Carries a glider's electronics ahead of a bulkhead. x runs forward from the bulkhead's face, y to starboard, z up from the hull's axis.
- Bulkhead: M4 threads at y = ±18 and ±50, z = 44.
- A 3 kg battery hangs below, its top at z = 15: M4 threads at x = 80 and 166, y = ±51.
- Circuit board above, 146 × 110: M3 posts at x = 45 and 181, y = ±50.
- Front support foot, below: M4 at x = 220, y = ±50.
- Compass: M3 at (194, 13) and (220, -13). Socket: M3 at x = 207, y = 25.5 and 38.5.
- A magnetic switch on each side: back at y = ±72, z = 31, M3 at x = 203 and 219.
- Leads with plugs pass from above to below between board and bulkhead.
- The hull slides over it; its tightest ring has radius 88.
- Knocks of 2 g: 70 N. Dry air; 30 a year.

Everything stands on one level or on an upright face, so a single bent sheet replaces a frame. 5052-H32 takes the bends, made at an inside radius of 4 mm, equal to the sheet.

The sheet is 4 mm thick, so that M3 screws and posts can be threaded straight into it: eight turns of thread, and no nuts to reach under the board.

The floor is 144 mm wide, with its underside at z = 15 on the battery. Side flanges rise to z = 38; they stiffen the floor and carry the switches. The rear flange rises to z = 54 and is screwed to the bulkhead. The sides stop 14 mm short of the bulkhead, so the three bends don't meet in a corner.

A window of 22 × 80 mm behind the board lets the leads through, plugs and all. A rubber edge grommet keeps them off the cut edge, and leaves 20 × 78 mm. The top corners lie about 82 mm from the axis and clear the hull's ring.

The model, in CadQuery:

```python
"""Electronics tray. Here x runs aft from the glider's nose tip, and the bulkhead's face is at x = 738; y runs to starboard, z up from the hull's axis."""

import cadquery as cq

CLEARANCE = {2: 2.4, 2.5: 2.9, 3: 3.4, 4: 4.5, 5: 5.5, 6: 6.6}  # ISO 273, medium


def both_sides(*places):
    return [(side * y, z) for y, z in places for side in (1, -1)]


FORE_JOINT = 773
SPIGOT = 25
FRONT_BULKHEAD = FORE_JOINT - SPIGOT - 10
CELL_PITCH = 34

TRAY_Z, TRAY = 15, 4
TRAY_HOLES = both_sides((50, 44), (18, 44))
TRAY_FRONT, TRAY_HALF, TRAY_SIDE_TOP, TRAY_SIDE_END, TRAY_BACK_HALF, TRAY_BACK_TOP, TRAY_BEND = 512, 72, 38, 724, 62, 54, 4
TRAY_WINDOW, TRAY_WINDOW_CORNER = (712, 22, 80), 6  # x of its middle, length, width
FIXED_FRONT = 552
FIXED_LENGTH = 126
MAIN_BOARD_X = 625
BOARD_HOLES_APART = (136, 100)
BOARD_POSTS = [(MAIN_BOARD_X + u * BOARD_HOLES_APART[0] / 2, v * BOARD_HOLES_APART[1] / 2) for u in (1, -1) for v in (1, -1)]
TRAY_TOP = TRAY_Z + TRAY
COMPASS_X, REED_X, REED_Z = 531, 527, 31
NOSE_SOCKET_AT = (528, 32)
FIXED_HOLES = [(x, y) for x in (FIXED_FRONT + 20, FIXED_FRONT + FIXED_LENGTH - 20) for y in (1.5 * CELL_PITCH, -1.5 * CELL_PITCH)]  # over the valleys between cells
TRAY_FOOT_HOLES = [(TRAY_FRONT + 6, y) for y in (50, -50)]
COMPASS_HOLES = [(COMPASS_X + s, s) for s in (13, -13)]
REED_HOLES = [(REED_X + u, REED_Z) for u in (8, -8)]
NOSE_SOCKET_HOLES = [(NOSE_SOCKET_AT[0] + 3, NOSE_SOCKET_AT[1] + v) for v in (6.5, -6.5)]


def bent_edge(plane, root, outer, top):
    """The section of a flange bent up from the tray: from u = root to its outer face."""
    r, inner, start = TRAY_BEND, outer - TRAY, outer - (TRAY + TRAY_BEND)
    return (
        plane.moveTo(root, TRAY_Z)
        .lineTo(start, TRAY_Z)
        .tangentArcPoint((outer, TRAY_TOP + r), relative=False)
        .lineTo(outer, top)
        .lineTo(inner, top)
        .lineTo(inner, TRAY_TOP + r)
        .tangentArcPoint((start, TRAY_TOP), relative=False)
        .lineTo(root, TRAY_TOP)
        .close()
    )


sides = (
    bent_edge(cq.Workplane("YZ", origin=(TRAY_FRONT, 0, 0)), 0, TRAY_HALF, TRAY_SIDE_TOP)
    .extrude(TRAY_SIDE_END - TRAY_FRONT)
    .mirror("XZ", union=True)
)
back = bent_edge(cq.Workplane("XZ"), TRAY_SIDE_END, FRONT_BULKHEAD, TRAY_BACK_TOP).extrude(TRAY_BACK_HALF, both=True)
window = (
    cq.Workplane("XY", origin=(TRAY_WINDOW[0], 0, TRAY_Z))
    .rect(*TRAY_WINDOW[1:])
    .extrude(TRAY)
    .edges("|Z")
    .fillet(TRAY_WINDOW_CORNER)
)

floor = cq.Workplane("XY", origin=(0, 0, TRAY_Z))
floor_clearance = floor.pushPoints(FIXED_HOLES + TRAY_FOOT_HOLES).circle(CLEARANCE[4] / 2).extrude(TRAY)
floor_threads = floor.pushPoints(BOARD_POSTS + COMPASS_HOLES + NOSE_SOCKET_HOLES).circle(3 / 2).extrude(TRAY)
back_clearance = (
    cq.Workplane("YZ", origin=(FRONT_BULKHEAD - TRAY, 0, 0))
    .pushPoints(TRAY_HOLES)
    .circle(CLEARANCE[4] / 2)
    .extrude(TRAY)
)
side_threads = cq.Workplane("XZ").pushPoints(REED_HOLES).circle(3 / 2).extrude(TRAY_HALF + 1, both=True)

tray = (
    sides.union(back)
    .cut(window)
    .cut(floor_clearance)
    .cut(floor_threads)
    .cut(back_clearance)
    .cut(side_threads)
)

result = tray
```
